At either end of a timber track a block backs two foam pads that catch a cart of 1.6 kg at up to 260 mm/s, should it fail to stop short of them. Two blocks are needed a year.

Take as datum the foot of the block's front face, on the track's centre line. The pads are glued to that face, centred 41 mm to either side; each is 16 mm wide and covers heights from 24 to 36 mm. The block stands on a pine plank 28 mm thick. A supply box begins 53 mm behind the front face, and power leads pass 53 mm to one side of the centre line. The room is dry and heated.

The cart brings ½ × 1.6 × 0.26² = 0.05 J, most of which the foam takes. The block only has to back the pads and stay put, so a piece of planed pine is enough.

A 38 × 38 mm section covers the pads' top edge at 36 mm and stays clear of the box behind. A length of 100 mm covers the pads out to 49 mm and leaves 3 mm to the leads.

The grain runs across the track, along the block's length. Two 4.5 mm holes, 60 mm apart and countersunk, take 4 × 60 screws from above. These bite 22 mm into the plank without coming through. The long edges are eased to 1.5 mm against splinters.

CAD program (build123d, mm):

```python
"""End block. Its face toward the cart looks to +x. The origin is at the foot, under the block's middle, 19 mm behind the brief's datum."""

from build123d import *

TIMBER_R = 1.5
WOOD_CLEAR = 4.5
WOOD_SINK = 8.2
BLOCK_L, BLOCK_W, BLOCK_H, BLOCK_PITCH = 38, 100, 38, 60  # its grain runs across the track

with BuildPart() as block:
    with BuildSketch(Plane.XZ):
        RectangleRounded(BLOCK_L, BLOCK_H, TIMBER_R, align=(Align.CENTER, Align.MIN))
    extrude(amount=BLOCK_W / 2, both=True)
    with Locations((0, 0, BLOCK_H)):
        with GridLocations(0, BLOCK_PITCH, 1, 2):
            CounterSinkHole(WOOD_CLEAR / 2, WOOD_SINK / 2, BLOCK_H, counter_sink_angle=90)

result = block.part
```
